- Catches spent grease under the open gears of a test head hinge, in a clean room. The gears are brushed with stiff NLGI 2 grease once a year.
- Datum: top of the pedestal's floor plate; x from the side of the drive post, y from the shaft's vertical plane, mm.
- Gear wheels above: x 57 to 107 and x 226 to 256, their lowest teeth near y 0.
- Pinions that mesh below them: x 54 to 110 and x 223.5 to 259.5, the outer one's lowest teeth near y −19.
- The gear motor's reducer lies between the inner pair and the tray: x 33 to 163, y −122 to 116, its flat top 654 above the datum.
- Floor plate threads: M5 at (48.5, −30) and (218.5, −30).
- Screw heads 18 across and 12 high stand at x 193.5 and 238.5, y −125 and 135.
- Casing wall: x 263.
- The tray is wiped out through an opening in that wall whose sill is 33 above the datum.
- Annual quantity: 60.

Stiff grease creeps to the lowest teeth and drops from there, so the tray has to lie under the wheels' middle rather than match their full diameter. It covers 243.5 × 220 mm, which takes in both wheels and their pinions along the shaft. It also leaves 11 mm to the screw heads in front and behind.

The outer pinion sets the tray's outer side, at x 262. A tray 240 mm long would take in the wheels, but the pinion would reach 1 mm past its outer side and 2.5 mm past the inner face of its rim, and grease could fall between tray and casing there. At x 262 the rim stands 1 mm clear of the pinion's end and 1 mm clear of the casing wall.

Grease from the inner pair lands on top of the reducer, not in the tray, and has to be wiped off there.

The rim is 16 mm high. It stays 17 mm below the opening's sill, so a hand with a cloth gets in over it. The tray holds about 0.75 litre, far more than a yearly brushing leaves.

Galvanised sheet, 1.5 mm, is laser cut and bent up on four sides, and needs no paint. The corners keep small gaps. Oil would run out there, but this grease doesn't flow.

The part in FreeCAD (millimetres):

```python
"""Drip tray. x is the machine's, 641.5 more than the brief's x; y and z are the brief's."""

import FreeCAD as App
import Part
from FreeCAD import Vector

CLEAR = {3: 3.4, 4: 4.5, 5: 6, 6: 6.6, 8: 9, 10: 11, 12: 13.5, 16: 19}

SKIN, SEAM = 1.5, 1  # cover sheet (also its bend radius) and the gap between covers
DRIP_X, DRIP_Y, DRIP_H, DRIP_SCREWS = (660, 903.5), (-105, 115), 16, [(690, -30), (860, -30)]  # catches the gears' spent grease


def side(x):
    """The sketch plane (y, z) at this x."""
    return lambda u, v: Vector(x, u, v)


def front(y):
    """The sketch plane (x, z) at this y."""
    return lambda u, v: Vector(u, y, v)


def fold(plane, low, high, way):
    """A channel of bent sheet from low to high across its section, extruded along way."""
    section = [(low, DRIP_H), (low, 0), (high, 0), (high, DRIP_H),
               (high - SKIN, DRIP_H), (high - SKIN, SKIN), (low + SKIN, SKIN), (low + SKIN, DRIP_H)]
    points = [plane(u, v) for u, v in section]
    sheet = Part.Face(Part.makePolygon(points + points[:1])).extrude(way)
    # the inside of both bends, then the outside
    for z, radius in ((SKIN, SKIN), (0, 2 * SKIN)):
        bends = [e for e in sheet.Edges
                 if abs(e.CenterOfMass.z - z) < 1e-4 and abs(e.Length - way.Length) < 1e-4]
        sheet = sheet.makeFillet(radius, bends)
    return sheet


BEND = 2 * SKIN  # from a flange's outer face to where its bend begins

(left, right), (fore, aft) = DRIP_X, DRIP_Y
piece = fold(front(fore + BEND), left, right, Vector(0, aft - fore - 2 * BEND, 0))
piece = piece.fuse(fold(side(left + BEND + SEAM), fore, aft, Vector(right - left - 2 * (BEND + SEAM), 0, 0)))
piece = piece.removeSplitter()
for x, y in DRIP_SCREWS:
    piece = piece.cut(Part.makeCylinder(CLEAR[5] / 2, SKIN + 1, Vector(x, y, -0.5)))

result = piece
Part.show(result)
```
